End stop for the main turning axis of a welding robot. A lug on the turning part swings against it if the controller fails.

- It stands in a 25 mm H7 hole, 60 mm deep, in grey cast iron, which must not be put under tension by the fit.
- It reaches 30 mm above the hole's mouth and carries a rubber-like sleeve there, 20 mm bore and 30 mm long.
- The lug bears on the part from 16 to 30 mm above the mouth.
- It must stop the stalled drive, 15 kN sideways, without folding.
- Struck at full speed, it must fold before 30 kN, where the castings are at risk, and must bend without snapping.
- It must be possible to draw it out from above and fit a new one.
- 400 a year, plus spares.

The pin is a fuse, so its weakest section is the design. I use 42CrMo4 bought quenched and tempered, not hardened further, because it bends a long way before it breaks.

Above the mouth I turn a neck, 16 mm across and 20 mm long, under a 20 mm head. The lug then presses on the head, about 25 mm up. The neck's plastic moment is 16³/6 × 750 MPa ≈ 0.51 kN m, so it folds at about 20 kN, above the 15. That is the least yield of such bar; at 950 MPa it folds at 26 kN, still under the 30, so I order bar certified between the two. The neck's surface yields before it folds, so a hard stall can leave a slight set.

The neck bends most at the mouth, and in a sharp corner there it could crack and snap. So it runs 3 mm down into the hole and ends there in a 3 mm radius. It folds at the same force, as it is still 16 mm across down to the mouth.

The foot fills the hole below the neck, 25 × 57 mm. At 26 kN it presses on the iron with some 127 MPa at its upper end, against 110 if it reached the mouth; a 20 mm foot in a hole 40 mm deep would reach 300. It is ground 0.02 mm under size and held by retaining compound, which leaves the iron unstretched. An M8 thread in the head draws it out, but only with the sleeve off and the foot heated to some 250 °C, where the compound lets go. Cold, the compound holds with some 85 kN, and an M8 screw bears 35 at the most. Once the pin has folded, this thread leans over with the head: the neck is then sawn off at the mouth, and the foot drilled and tapped M8 from above, before it is heated and drawn.

The part in build123d (millimetres):

```python
"""Stop pin of J1, the main turning axis. z = 0 is the foot's lower end; the hole's mouth is at z = 60."""

import math
from dataclasses import dataclass
from build123d import *

X, Y, Z = Vector(1, 0, 0), Vector(0, 1, 0), Vector(0, 0, 1)
spigot_play = 0.02           # off the diameter of a spigot in its H7 seat
lead_in = 0.5
pitch_of = {3: 0.5, 4: 0.7, 5: 0.8, 6: 1.0, 8: 1.25, 10: 1.5, 12: 1.75, 16: 2.0}


def facing(way, at=(0, 0, 0), x=None):
    """The plane through at that looks along way."""
    return Plane(at, x_dir=x or (Y if abs(way.X) > 0.9 else X), z_dir=way)


def polygon(points):
    return Face(Wire.make_polygon(points))


def spun(profile, plane=Plane.XY):
    """The profile (r, z) revolved about the plane's normal."""
    return plane * Solid.revolve(Plane.XZ * polygon(profile), 360, Axis.Z)


def stepped(z, *steps):
    """One side of a turned profile, from z up: each step is (diameter, to z)."""
    points = []
    for d, to in steps:
        points += [(d / 2, z), (d / 2, to)]
        z = to
    return points


def turned(outside, inside=None, edge=lead_in):
    """The closed profile of a turned piece, with its outer corners chamfered."""
    points = outside + (inside or [(0, outside[0][1]), (0, outside[-1][1])])[::-1]
    profile = []
    for before, here, after in zip(points[-1:] + points, points, points[1:] + points[:1]):
        a, b = Vector(before) - Vector(here), Vector(after) - Vector(here)
        if here[0] > 0 and b.cross(a).Z > 0.9 * a.length * b.length:
            size = min(edge, a.length / 3, b.length / 3)
            profile += [(round(p.X, 3), round(p.Y, 3)) for p in (Vector(here) + a.normalized() * size, Vector(here) + b.normalized() * size)]
        else:
            profile.append(here)
    return profile


@dataclass
class Holes:
    """Holes from their mouths inward. kind: drill, flat (a counterbore or spot face), ream or tap; sink is the width of a countersink."""
    name: str
    kind: str
    spots: list
    way: Vector
    d: float
    depth: float
    through: bool = False
    stock: float = 0
    fine: float = 0
    sink: float = 0

    @property
    def pitch(self):
        return self.fine or pitch_of[self.d]

    @property
    def drill(self):
        return {"tap": lambda: round(round((self.d - self.pitch) * 10 + 0.01) / 10, 2), "ream": lambda: self.d - 0.2}.get(self.kind, lambda: self.d)()

    @property
    def drilled(self):
        """How deep the drill's full diameter goes."""
        return self.depth + {"tap": lambda: 3 * self.pitch, "ream": lambda: 1}.get(self.kind, lambda: 0)()

    def solids(self):
        r, core, top = self.d / 2, self.drill / 2, self.stock + 0.5
        if self.through or self.kind == "flat":
            floor = [(r, -self.depth - 0.5 * self.through), (0, -self.depth - 0.5 * self.through)]
        else:
            floor = [(r, -self.depth), *([(core, -self.depth), (core, -self.drilled)] if core < r else []), (0, -self.drilled - core * math.tan(math.radians(20)))]
        mouth = [(self.sink / 2, top), (self.sink / 2, 0), (r, r - self.sink / 2)] if self.sink else [(r, top)]
        hole = spun([(0, top), *mouth, *floor])
        return [facing(self.way, p).location * hole for p in self.spots]

    def threads(self):
        return [{"male": False, "d": self.d, "pitch": self.pitch, "from": list(Vector(p)), "to": list(Vector(p) - self.way * self.depth)} for p in self.spots] if self.kind == "tap" else []


def machine(features):
    """Takes the features off the piece that is being built: faces and seats first, then the holes."""
    for holes in (False, True):
        if cuts := [solid for f in features if isinstance(f, Holes) == holes for solid in f.solids()]:
            add(cuts, mode=Mode.SUBTRACT)


buffer_height = 30
stop_pin_d = 20
j1_pin_d, j1_pin_depth, j1_pin_neck, j1_pin_head = 25, 60, 16, 10
j1_pin_fillet = 3            # at the neck's lower end; it lies inside the hole, so that the neck folds at the mouth


def neck_groove(root, z0, z1, r, seat):
    """A groove that leaves a neck; at z0 a radius r leads into the foot, of diameter seat, whose edge is chamfered."""
    a, mid = root / 2, r * (1 - math.sqrt(0.5))
    points = [(a + r, z0), (seat / 2 - lead_in, z0), (seat / 2 + lead_in, z0 - 2 * lead_in), (seat / 2 + lead_in, z1), (a, z1), (a, z0 + r)]
    arc = Edge.make_three_point_arc(points[-1], (a + mid, z0 + mid), points[0])
    outline = Face(Wire([arc, *(Edge.make_line(p, q) for p, q in zip(points, points[1:]))]))
    return Solid.revolve(Plane.XZ * outline, 360, Axis.Z)


j1_pin_length, j1_pin_seat = j1_pin_depth + buffer_height, j1_pin_d - spigot_play  # it slides home on retaining compound, and so leaves the grey iron unstrained
j1_pin_profile = turned(stepped(0, (j1_pin_seat, j1_pin_depth), (stop_pin_d, j1_pin_length)), edge=1)
j1_pin_groove = (j1_pin_neck, j1_pin_depth - j1_pin_fillet, j1_pin_length - j1_pin_head, j1_pin_fillet, j1_pin_seat)
j1_pin_features = [Holes("thread that draws it out", "tap", [Z * j1_pin_length], Z, 8, 10)]
profile = j1_pin_profile
features = j1_pin_features
cuts = [neck_groove(*j1_pin_groove)]

with BuildPart() as piece:
    revolve(Plane.XZ * polygon(profile), Axis.Z)
    for cut in cuts:
        add(cut, mode=Mode.SUBTRACT)
    machine(features)

result = piece.part
```
